This chassis carries about 8 kg of equipment in a portable drone station, is lowered into the plastic case with about half of that on it, and rests on its floor ribs; 100 a year. From the case's middle (x right, y rear, mm), M5 screws come up through the ribs at x ±130, y -145, -15 and 145, and on top stand the battery cradle (M4 at ±85.2, -112), its straps (M4 at ±85.2, -76 and -184), the board wall (M3 at x -185, -48, 143, 185, y -52), the tensioner (M3 at -190, 50; -110, 13; -48, 6), the converter (M3 at x -188 and -48, y 89 and 155) and the line guard (M3 at x -138 and -82, y 179). Screws from below hold the reel (M4 at x 10 and 156, y 45 and 180) and the deck brackets (M3 at y 181, x ±171 and ±185; y -181, x ±153 and ±167), within x ±220 and y -202 to 215. On its way down the tray also has to pass the case's mouth (x ±217), the handle's screw heads (y -198) and the end of the stop button (y 200).

Everything stands on one level, so a flat sheet does the work: 2 mm 5052, laser cut, which puts all the hole patterns in place in one cut. It measures 400 x 394 mm and clears the case all round, though on its way down by only 1 mm at the handle's screw heads and 3 mm at the stop button.

A flat sheet would sag while it is lowered in with its load. The front and rear edges are therefore bent up 14 mm, just outside the deck brackets' feet.

Nobody can hold a nut once the tray is in the case. The holes for the case, cradle, strap and board-wall screws are sized for clinch nuts, and those for tensioner, converter and guard for clinched standoffs. Only reel and brackets get clearance holes, since they are screwed on from below on the bench. A 110 x 70 mm window under the reel saves about 40 g.

CAD program (CadQuery, mm):

```python
"""Tray."""

import cadquery as cq

WALL = 5
RIB_H = 10
RIB_Y = 145
M3_CLEAR = 3.4
M4_CLEAR = 4.5
CLINCH = {3: (4.2, 6.3, 1.5), 4: (5.4, 7.9, 2), 5: (6.4, 8.7, 2)}  # shank, body, height
STANDOFF_D = 4.2
SHEET, BEND_R = 2, 2
TRAY_W, TRAY_L, TRAY_LIP = 400, 394, 14
TRAY_Z = RIB_H + WALL
TRAY_BOLTS = [(x, y) for x in (-130, 130) for y in (-RIB_Y, -15, RIB_Y)]
BRACKET_HOLE = 12
BRACKET_PITCH = 14
BRACKET_Y = 193
BRACKET_X = {1: 178, -1: 160}  # rear, front
BULKHEAD_BOLTS = [(x, -52) for x in (-185, -48, 143, 185)]
LUG_PITCH = 56
GUARD_AT = (-110, 179)
BATTERY = (170, 80, 85)
BATTERY_X = 85.2
BATTERY_Y = -130
CRADLE_BOLT_Y = 18
STRAP_FOOT = 18
CONVERTER_AT = (-118, 122)
CONVERTER_PITCH = (140, 66)
PLATE_T = 8
REEL_X0, REEL_X1 = 14, 152  # inner faces of the side plates
FOOT_Y = (45, 180)
BASE_BOLTS = [(-190, 50), (-110, 13), (-48, 6)]


def corners(w, l, about=(0, 0)):
    return [(about[0] + i * w / 2, about[1] + j * l / 2) for i in (-1, 1) for j in (-1, 1)]


BRACKET_BOLTS = [(i * BRACKET_X[s] + j * BRACKET_PITCH / 2, s * (BRACKET_Y - BRACKET_HOLE))
                 for s in (1, -1) for i in (-1, 1) for j in (-1, 1)]
CRADLE_HALF = BATTERY[1] / 2 + 0.5 + SHEET
STRAP_HALF = CRADLE_HALF + 0.5 + SHEET
STRAP_BOLTS = [(x, BATTERY_Y + s * (STRAP_HALF + STRAP_FOOT - 9)) for x in (-BATTERY_X, BATTERY_X) for s in (-1, 1)]
CRADLE_BOLTS = [(x, BATTERY_Y + CRADLE_BOLT_Y) for x in (-BATTERY_X, BATTERY_X)]
REEL_BOLTS = [(x, y) for x in (REEL_X0 - PLATE_T / 2, REEL_X1 + PLATE_T / 2) for y in FOOT_Y]
CONVERTER_BOLTS = corners(*CONVERTER_PITCH, CONVERTER_AT)
GUARD_BOLTS = [(GUARD_AT[0] + s * LUG_PITCH / 2, GUARD_AT[1]) for s in (-1, 1)]

base = cq.Workplane("XY", origin=(0, 0, TRAY_Z))

inside = (
    base.workplane(offset=SHEET)
    .rect(TRAY_W, TRAY_L - 2 * SHEET)
    .extrude(TRAY_LIP - SHEET)
    .edges("|X and <Z")
    .fillet(BEND_R)
)
tray = (
    base.rect(TRAY_W, TRAY_L)
    .extrude(TRAY_LIP)
    .edges("|X and <Z")
    .fillet(BEND_R + SHEET)
    .cut(inside)
)

for d, spots in ((CLINCH[5][0], TRAY_BOLTS), (CLINCH[4][0], STRAP_BOLTS + CRADLE_BOLTS), (CLINCH[3][0], BULKHEAD_BOLTS),
                 (STANDOFF_D, BASE_BOLTS + CONVERTER_BOLTS + GUARD_BOLTS), (M3_CLEAR, BRACKET_BOLTS), (M4_CLEAR, REEL_BOLTS)):
    tray = tray.cut(base.pushPoints(spots).circle(d / 2).extrude(SHEET))

# lightening window under the drum
window = base.center(83, 75).rect(110, 70).extrude(SHEET).edges("|Z").fillet(10)

result = tray.cut(window)
```
